A steel cam with three claws draws a spring-loaded latch pin. This wheel turns with the cam at 21 rpm. Turned backward, it must lift the pin over the claws; it also tells a sensor which claw is holding. Heights z run along the shaft from 2 mm in front of the motor's face, in mm.

- Cam: hub 8.4 across, z 0.6 to 4.6; core 16.4 across and claws, z 4.6 to 7.6. The claws start at 8, 115 and 235 degrees of turn.
- Pin: 4 across, parallel to the shaft. With x and y measured from the shaft's axis, it is drawn toward +x along y -10.5, from x 2 at rest. Its end rides at z 4.6, pressed with 0.7 to 1.8 N, and its centre gets as far as 22.6 from the axis.
- Claws hold at 74, 197 and 331 degrees and let go within 14 more.
- Infrared switch: slot 3 wide at radius 18.3, z -4.2 to -0.6, 8° from +x toward the pin's line.
- Motor screw heads reach z 2.6, between radii 5.7 and 11.3.
- Motor mount's plate: face at z -3.5, under the flags.
- 60,000 a year.

The pin rubs on this piece all its life with under 2 N, so acetal serves, and injection moulding gives disc, ramps and flags in one. It is black, to stop infrared.

The disc has a radius of 22.5 mm, so the pin's end still bears on its rim at the longest draw. At 1.6 mm thick its underside is at z 3.0, 0.4 mm above the screw heads. An 11 mm boss passes between the heads.

Behind each claw a ramp rises 3 mm over 4.2 mm, about 36°, up to the claw's top. The ramps are cut to the claws' backs, which push them when the cam turns backward. Forward, only the bore's grip turns the wheel, against a drag of some 5 N mm from the pin. The ramps don't fix the wheel's angle by themselves: while it is pressed on, it must be held turned forward against the claws' backs. Set 10° late, its flag would darken the switch only after the longest draw has let go. The bore is 0.1 mm tight on the hub.

Three flags, 1.5 mm thick, run in the middle of the slot and stop 1.1 mm above its floor, and 0.4 mm above the mount's plate. Each darkens the switch from the hold until after release. Their arcs are 32, 26 and 20°. The 6° steps last about 50 ms at 21 rpm, which is easy to tell apart.

The model, in CadQuery:

```python
"""Cam wheel. Turned backward, its ramps lift the latch pin over the claws, which chooses the throw.
A flag darkens the switch from where its claw is held drawn until it has let go; its length tells the claw."""

import math
import cadquery as cq

DRAWS = (13, 15.5, 18)
PIN = (4, 12)
BASE_R, CORE_R, NECK_R, CLAW_NECK, CLAW_TIP, CAM_HUB, CAM_X, REST = 10.5, 8.2, 13.2, 3.2, 1, 8.4, (0.6, 4.6, 7.6), 8
WHEEL_R, WHEEL_T, RAMP, RAMP_R, FLAG_R, FLAG_END, FLAG_ARCS, SWITCH_ANGLE = 22.5, 1.6, 4.2, 11, 18.3, -3.1, (32, 26, 20), -8
FLAG_T = 1.5


def tan(degrees):
    return math.tan(math.radians(degrees))


def polar(r, degrees, about=(0, 0)):
    return about[0] + r * math.cos(math.radians(degrees)), about[1] + r * math.sin(math.radians(degrees))


def turn(point, degrees):
    """A point turned about the origin."""
    return polar(point[1], degrees + 90, polar(point[0], degrees))


def claws():
    """For each claw of the cam: the angles at which it meets the pin, at which its involute ends, and at which it lets go."""
    reach, sweeps = PIN[0] / 2 + CLAW_TIP, []
    for draw in DRAWS:
        tip_r = math.hypot(PIN[0] / 2 + draw, BASE_R) - reach
        roll = math.degrees((CLAW_TIP + math.sqrt(tip_r ** 2 - BASE_R ** 2)) / BASE_R)
        sweeps.append((roll, roll + math.degrees(math.asin(BASE_R / tip_r) - math.asin((BASE_R - reach) / tip_r))))
    dwell = (360 - sum(free for _, free in sweeps)) / len(DRAWS)
    starts = [REST + sum(free + dwell for _, free in sweeps[:k]) for k in range(len(DRAWS))]
    return [(start, start + roll, start + free) for start, (roll, free) in zip(starts, sweeps)]


def involute(start, angle, inside=0.0):
    """The point of a claw's flank that lies on the pin's line when the cam has turned by `angle`."""
    return turn((BASE_R * math.radians(angle - start) - inside, -BASE_R), -angle)


def cam_body(z, top):
    """The flanks are involutes, which push the pin squarely along its line."""
    neck, shoulder = math.degrees(CLAW_NECK / BASE_R), math.degrees(math.sqrt(NECK_R ** 2 - BASE_R ** 2) / BASE_R)
    body = cq.Workplane("XY", origin=(0, 0, z)).circle(CORE_R).extrude(top - z)
    for start, hold, _ in claws():
        flank = [involute(start, start + (hold - start) * math.sqrt(k / 16)) for k in range(17)]
        back = [involute(start + neck, start + neck + shoulder * math.sqrt(k / 4)) for k in range(5)]
        centre = involute(start, hold, CLAW_TIP)
        slant = math.atan2(back[-1][1] - centre[1], back[-1][0] - centre[0])
        heel = polar(CLAW_TIP, math.degrees(slant + math.acos(CLAW_TIP / math.dist(back[-1], centre))), centre)
        tip = polar(CLAW_TIP, math.degrees(math.atan2(centre[1], centre[0])), centre)
        claw = (
            cq.Workplane("XY", origin=(0, 0, z))
            .spline(flank)
            .threePointArc(tip, heel)
            .lineTo(*back[-1])
            .spline(back[::-1])
            .lineTo(0, 0)
            .close()
            .extrude(top - z)
        )
        body = body.union(claw)
    return (
        body.edges("|Z")
        .filter(lambda e: abs(math.hypot(e.Center().x, e.Center().y) - CORE_R) < 0.01 and abs(e.Center().y) > 0.01)
        .fillet(0.8)
    )


_, face, crest = CAM_X

# disc and hub
wheel = (
    cq.Workplane("XY", origin=(0, 0, face - WHEEL_T))
    .circle(WHEEL_R)
    .extrude(WHEEL_T)
    .faces("<Z")
    .workplane()
    .circle((CAM_HUB + 2.6) / 2)
    .extrude(face - WHEEL_T - (CAM_X[0] + 0.3))
    .faces(">Z")
    .workplane()
    .hole(CAM_HUB - 0.1)
)
wheel = wheel.faces(">Z").edges(cq.selectors.RadiusNthSelector(0)).chamfer(0.3)

# ramps, cleared for the cam and its play
ring = cq.Workplane("XY", origin=(0, 0, face)).circle(RAMP_R).circle(CORE_R + 0.15).extrude(crest - face)
ramp = (
    cq.Workplane("XZ", origin=(0, -RAMP_R, 0))
    .polyline([(PIN[0] - RAMP, face), (PIN[0] + 1, face), (PIN[0] + 1, crest), (PIN[0], crest)])
    .close()
    .extrude(-(RAMP_R - CORE_R / 2))
    .intersect(ring)
)
cam = cam_body(face, crest)
for start, _, _ in claws():
    lift = ramp.rotate((0, 0, 0), (0, 0, 1), -start - math.degrees((PIN[0] + CLAW_NECK) / BASE_R))
    for play in (-0.4, 4, 8):
        lift = lift.cut(cam.rotate((0, 0, 0), (0, 0, 1), play))
    wheel = wheel.union(lift)

# flags, with drafted walls and round ends
root = face - WHEEL_T
root_r = FLAG_T / 2
foot_r = root_r - (root - FLAG_END) * tan(1)
end = math.degrees(root_r / FLAG_R)
first_cap = (
    cq.Workplane("XZ")
    .polyline([(FLAG_R, root), (FLAG_R - root_r, root), (FLAG_R - foot_r, FLAG_END), (FLAG_R, FLAG_END)])
    .close()
    .revolve(180, (FLAG_R, 0, 0), (FLAG_R, 1, 0))
)
last_cap = first_cap.rotate((FLAG_R, 0, 0), (FLAG_R, 0, 1), 180)
for (_, hold, _), arc in zip(claws(), FLAG_ARCS):
    sweep = arc - 2 * end
    flag = (
        cq.Workplane("XZ")
        .polyline([
            (FLAG_R - root_r, root),
            (FLAG_R + root_r, root),
            (FLAG_R + foot_r, FLAG_END),
            (FLAG_R - foot_r, FLAG_END),
        ])
        .close()
        .revolve(sweep, (0, 0, 0), (0, 1, 0))
        .union(first_cap)
        .union(last_cap.rotate((0, 0, 0), (0, 0, 1), sweep))
    )
    wheel = wheel.union(flag.rotate((0, 0, 0), (0, 0, 1), SWITCH_ANGLE - hold - arc + end))

result = wheel
```
